- Stiff body of a disposable ink cartridge, 500,000 a year; solvent ink, 0 to 45 °C. In mm: x from the nozzle face, y from the contact wall, z from mid-width.
- Bay: body x 13.5–91.5, y 0–60, width 19.2; snout x 0–13.5, y 0–20. Stops: x −0.15 and y −0.3 on the snout; y −0.3 at x 79.5; z −9.75 at (20, 0.75), (72, 0.75), (58, 59.25).
- Loads: 13 N along z; 17.3 N along −x on a 4 mm wide lug, tip (91.5, 3.9). A cap also latches behind it.
- Print chip 16 × 5.2, back at x 0.75, centre y 10; ink slot 13 × 1.8.
- Circuit 17.4 × 0.15, from x 39.4 round the snout.
- Side covers: edge 1.25 inside the outline; 4 mm tabs at x 7.5, 32, 72.
- Polypropylene core, moulded inside through a gate in the wall at x 55, y 60, won't bond; ink is filled through the wall at x 13.5, y 39.3.
- Fingers pull it out: 10 mm free beyond y 60.

The chip needs a seat that stays put, and solvent wets it, so the material is PBT with 30% glass, injection moulded. The tool parts at mid-width with 1° of draft each way; slides form the snout, the port, the circuit's seat and, from the y 60 side, the hole for the core's gate.

Walls are 1.8 mm. Since the polypropylene core won't bond, a T rib (neck 1.2 mm wide, head 2.8 mm) gives it something to shrink onto, and the ink pipe ends in a 0.5 mm bead for the same reason.

The circuit's seat is 0.2 mm deep at mid-width, so the 0.15 mm film lies just inside the y 0 plane. The chip's pocket leaves 0.35 mm all round for setting it, and 0.2 mm behind it for sealant.

The lug stands on a 3 mm spine that carries the 17.3 N into the corner. The side datums are 3 × 0.6 mm, wholly on the rim's flat: 13 N on one alone is 7 MPa. The finger grip is cored from both sides to a 1.2 mm web, and reaches 8.2 mm out.

CAD program (FreeCAD, mm):

```python
"""Outer frame."""

import FreeCAD as App
import Part
from FreeCAD import Vector
from math import cos, radians, tan

DRAFT = 1
LENGTH, DEPTH, WIDTH, CORNER_R = 91.5, 60, 19.2, 14
SNOUT_L, SNOUT_D, SNOUT_R, TIP_R, EDGE_R = 13.5, 20, 2, 1.2, 0.25
HALF = WIDTH / 2
RIM = 1.1
WALL = 1.8
KEY_X, KEY_NECK, KEY_HEAD = 8, (1.1, 1.2), (0.8, 2.8)  # a T rib that the inner frame shrinks onto: its start; height and width of neck and head
KEY_TOP = WALL + KEY_NECK[0] + KEY_HEAD[0]
PIPE_X, PIPE_WALL, PIPE_BEAD = 5.4, 1.1, (0.9, 0.5)  # the standpipe's end and wall; length and height of the bead that the inner frame shrinks round
GRIP = [(73, 59.5, 0), (75.8, 60, 3), (82.7, 68.5, 1), (90, 64.8, 1), (88.5, 55.2, 6), (89.2, 52, 0), (80, 52, 0)]
GRIP_HOLLOW = [(76.6, 59.3, 0), (83, 67.2, 0.3), (88.8, 64.2, 0.3), (87.3, 54.5, 0)]
GRIP_WEB = 1.2
POCKETS, POCKET_DEPTH = [(44.7, 7, 7), (54.2, 9.2, 10.6)], 0.6  # middle, length, width
RIM_STEP = (27, 42, 0.1)  # from y, to y, depth
LUG_X, LUG_TIP, LUG_RAMP, LUG_W, SPINE_W = 88.3, (LENGTH, 3.9), 1.1, 4, 3
SPINE = [(LENGTH - CORNER_R, 0, 0), (LUG_X + 0.5, 0, 0), (LUG_X, 6.5, 0), (LENGTH - CORNER_R, 1, 0)]
CATCH_ANGLE = 60
CROSS_RIB = (87, 88.8, 2.4, 15)  # from x, to x, front y, width
UPPER_DATUM, DATUM_Y = (79.5, 2), -0.3  # x and length; the plane of the upper and front datums
DATUM_X, CORNER_DATUM = -0.15, (5, 2)  # the plane of the bottom datum; how far the front datum and this one run from the snout's corner
DATUM_INSET, SIDE_DATUM = 0.75, (3, 0.6, 0.15)  # length, width and height, on the rim's flat
SIDE_DATUMS = [(20, DATUM_INSET), (72, DATUM_INSET), (58, DEPTH - DATUM_INSET)]  # round the centre of mass
PORT_Y = 39.3
BOSS_D = 13.5
BOSS_SUNK = 0.7
NECK_D = 5.5
PLUG_X, PLUG_D = 55, 3.6  # gate plug of the second shot
COVER_R = 2.2
COVER_STEP, STEP_ANGLE, STEP_R = (3.9, 2.4), 75, (0.35, 1.35)  # the rim steps in at the snout's front corner: where, how steeply, and its two radii
SKIRT_H = 1.2
TAB_H = 2.8
TAB_POCKET = 4.2
TAB_X = (7.5, 32, 72)
TABS = [*[(x, RIM, -90) for x in TAB_X], *[(x, (DEPTH if x > SNOUT_L else SNOUT_D) - RIM, 90) for x in TAB_X]]
BAND = 4.7
FILTER_X = 13.1
FILTER_L = 9.2
FILTER_LAP = 0.8
SLOT, THROAT = (13, 1.8), (4.8, 1.5)  # the ink's way at the die, and at the filter chamber
FLEX_X1 = 39.4
FLEX_W = 17.4
FLEX_SEAT = 0.2
FOLD_R = 0.8
FLAP_X = 2.7  # its end wraps the snout's far corner, so that the printer's wiper can't lift it
SEAT_Z = FLEX_W / 2 + 0.2
HEAD_Y = SNOUT_D / 2
DIE_L, DIE_W, DIE_T, DIE_PLAY, GLUE_T = 16, 5.2, 0.55, 0.35, 0.2
SEAT_X = FLEX_SEAT + DIE_T + GLUE_T


def rounded(corners, inset=0, z=0):
    """A wire through corners (x, y, radius), set in by inset."""
    area = sum(a[0] * b[1] - a[1] * b[0] for a, b in zip(corners, [*corners[1:], corners[0]]))
    corners = corners[:: 1 if area > 0 else -1]
    points = [Vector(x, y, z) for x, y, _ in corners]
    sides = [(b - a).normalize() for a, b in zip(points, [*points[1:], points[0]])]
    bends = []
    for point, (_, _, r), before, after in zip(points, corners, [sides[-1], *sides], sides):
        half = before.getAngle(after) / 2
        corner = point + Vector(0, 0, 1).cross(before + after) * (inset / (1 + before.dot(after)))
        if r:
            r += -inset if before.cross(after).z > 0 else inset
        run = r * tan(half)
        middle = corner + (after - before).normalize() * (r / cos(half) - r)
        bends.append((corner - before * run, middle, corner + after * run, r))
    edges = []
    for (start, middle, end, r), following in zip(bends, [*bends[1:], bends[0]]):
        if r:
            edges.append(Part.Arc(start, middle, end).toShape())
        edges.append(Part.LineSegment(end, following[0]).toShape())
    return Part.Wire(edges)


def block(x0, x1, y0, y1, z0, z1):
    return Part.makeBox(x1 - x0, y1 - y0, z1 - z0, Vector(x0, y0, z0))


def eased(box, axis, radius=0.3):
    """A block with its edges along axis rounded."""
    edges = [e for e in box.Edges if abs(e.tangentAt(e.FirstParameter).dot(axis)) > 0.99]
    return box.makeFillet(radius, edges)


def straight(corners, z0, z1):
    """A prism without draft."""
    return Part.Face(rounded(corners, z=z0)).extrude(Vector(0, 0, z1 - z0))


def drafted(corners, z0, z1):
    """A prism from z0 that narrows by the draft toward z1."""
    return Part.makeLoft([rounded(corners, 0, z0), rounded(corners, abs(z1 - z0) * tan(radians(DRAFT)), z1)], True, True)


def body_corners(inset, least=0.6):
    """The cartridge's outline, set in by inset."""
    return [(inset, inset, least), (LENGTH - inset, inset, CORNER_R - inset), (LENGTH - inset, DEPTH - inset, CORNER_R - inset),
            (SNOUT_L + inset, DEPTH - inset, CORNER_R - inset), (SNOUT_L + inset, SNOUT_D - inset, SNOUT_R + inset),
            (inset, SNOUT_D - inset, max(TIP_R - inset, least))]


def cover_corners(inset):
    """The outline inside the rim, with its step."""
    more, angle = inset - RIM, radians(STEP_ANGLE)
    x, y, radius = COVER_STEP[0] + more * tan(angle / 2), COVER_STEP[1] + more, COVER_R - more
    return [(inset, y, radius), (x, y, STEP_R[0] + more), (x + (y - inset) / tan(angle), inset, STEP_R[1] - more), *body_corners(inset, radius)[1:]]


def past_catch(run):
    """A point on the lug's catch face, run inward from its tip."""
    return LUG_TIP[0] - run, LUG_TIP[1] + run * tan(radians(CATCH_ANGLE))


def flex_path(lift, play=0):
    """The flex's way round the snout, lifted off its seat, and longer by play at each end."""
    near, far = FLEX_SEAT - lift, SNOUT_D - FLEX_SEAT + lift
    return [(FLEX_X1 + play, near, 0), (near, near, FOLD_R + lift), (near, far, FOLD_R + lift), (FLAP_X + play, far, 0)]


def standpipe(x0=SEAT_X, x1=None, wall=0):
    """The ink's way from the die's seat to the filter chamber; or a length of it, with a wall round it."""
    end = FILTER_X - FILTER_L / 2 + FILTER_LAP
    x1 = x1 or end + 0.2

    def section(x):
        length, width = [a + (b - a) * (x - SEAT_X) / (end - SEAT_X) + 2 * wall for a, b in zip(SLOT, THROAT)]
        y, z, r = length / 2, width / 2, 0.4 + wall
        wire = rounded([(-y, -z, r), (y, -z, r), (y, z, r), (-y, z, r)])
        wire.Placement = App.Placement(Vector(x, HEAD_Y, 0), App.Rotation(Vector(1, 1, 1), 120))  # x to y, y to z
        return wire

    return Part.makeLoft([section(x0), section(x1)], True, True)


def make_outer_frame():
    """One half is built and mirrored; the details that slides form come after."""
    grip = drafted(GRIP, 0, HALF).cut(drafted(GRIP_HOLLOW, HALF, GRIP_WEB / 2))
    key = (
        straight(body_corners(WALL - 0.3), 0, KEY_NECK[1] / 2)
        .fuse(drafted(body_corners(WALL + KEY_NECK[0]), 0, KEY_HEAD[1] / 2))
        .cut(drafted(body_corners(KEY_TOP), KEY_HEAD[1], 0))
        .cut(block(-1, KEY_X, -1, DEPTH + 1, -1, HALF))
    )
    body = drafted(body_corners(0), 0, HALF)
    top = max(body.Faces, key=lambda f: f.CenterOfMass.z)
    frame = body.makeFillet(EDGE_R, top.Edges).fuse(grip)

    # Latch lug on its spine, the rib across the corner, and the upper datum
    x0, x1, y, width = CROSS_RIB
    lug = [(LUG_X, -0.1, 0), (LUG_TIP[0] - LUG_RAMP, -0.1, 0.4), (*LUG_TIP, 0), (*past_catch(LUG_TIP[0] - LUG_X), 0)]
    datum_x, datum_l = UPPER_DATUM
    frame = (
        frame.fuse(drafted([(x0, y, 0.3), (x1, y, 0.3), (x1, y + 5, 0), (x0, y + 2.5, 0)], 0, width / 2))
        .fuse(drafted(SPINE, 0, SPINE_W / 2))
        .fuse(drafted(lug, 0, LUG_W / 2))
        .fuse(block(datum_x - datum_l / 2, datum_x + datum_l / 2, DATUM_Y, -DATUM_Y, 0, SPINE_W / 2))
    )

    # Bottom and front datums, beside the flex and proud of it
    frame = frame.fuse(
        block(DATUM_X, CORNER_DATUM[0], DATUM_Y, RIM / 2, SEAT_Z, HALF)
        .fuse(block(DATUM_X, RIM / 2, DATUM_Y, CORNER_DATUM[1], SEAT_Z, HALF))
    )

    # The room, with the key round its middle
    frame = frame.cut(drafted(cover_corners(WALL), HALF, 0)).fuse(key)

    # Rebate for the cover's edge, and pockets for its tabs
    frame = frame.cut(straight(cover_corners(RIM), HALF - SKIRT_H, HALF))
    for x, y, angle in TABS:
        pocket = block(-1, 0, -TAB_POCKET / 2, TAB_POCKET / 2, -TAB_H - 0.2, 0)
        frame = frame.cut(pocket.rotated(Vector(0, 0, 0), Vector(0, 0, 1), angle).translated(Vector(x, y, HALF)))
    frame = frame.cut(block(SNOUT_L, SNOUT_L + RIM, *RIM_STEP[:2], HALF - RIM_STEP[2], HALF))
    frame = frame.fuse(frame.mirror(Vector(0, 0, 0), Vector(0, 0, 1)))
    length, width, height = SIDE_DATUM
    for x, y in SIDE_DATUMS:
        frame = frame.fuse(block(x - length / 2, x + length / 2, y - width / 2, y + width / 2, -HALF - height, -HALF))

    # Seat of the flex, along the contact wall and round the snout; two pockets
    inside = flex_path(0, 0.3)
    around = [(inside[-1][0], SNOUT_D + 1, 0), (-1, SNOUT_D + 1, 0), (-1, -1, 0), (inside[0][0], -1, 0)]
    frame = frame.cut(straight([*inside, *around], -SEAT_Z, SEAT_Z))
    for x, length, width in POCKETS:
        pocket = block(x - length / 2, x + length / 2, 0, POCKET_DEPTH, -width / 2, width / 2)
        frame = frame.cut(eased(pocket, Vector(0, 1, 0)))

    # Snout: pocket of the die, standpipe with its bead
    die_y, die_z = DIE_L / 2 + DIE_PLAY, DIE_W / 2 + DIE_PLAY
    frame = (
        frame.fuse(standpipe(WALL - 0.3, PIPE_X, PIPE_WALL))
        .fuse(standpipe(PIPE_X - PIPE_BEAD[0], PIPE_X, PIPE_WALL + PIPE_BEAD[1]))
        .cut(standpipe())
        .cut(eased(block(0, SEAT_X, HEAD_Y - die_y, HEAD_Y + die_y, -die_z, die_z), Vector(1, 0, 0)))
    )

    # Holes that key the inner frame
    port, inward = Vector(SNOUT_L, PORT_Y, 0), Vector(1, 0, 0)
    plug, down = Vector(PLUG_X, DEPTH, 0), Vector(0, -1, 0)
    sink_r = (PLUG_D + 1) / 2
    return (
        frame.cut(Part.makeCylinder(NECK_D / 2, BAND, port, inward))
        .cut(Part.makeCylinder(BOSS_D / 2, BOSS_SUNK, port, inward))
        .cut(Part.makeCylinder(PLUG_D / 2, BAND, plug, down))
        .cut(Part.makeCone(sink_r, 0, sink_r / tan(radians(82 / 2)), plug, down))
        .removeSplitter()
    )


result = make_outer_frame()
Part.show(result)
```
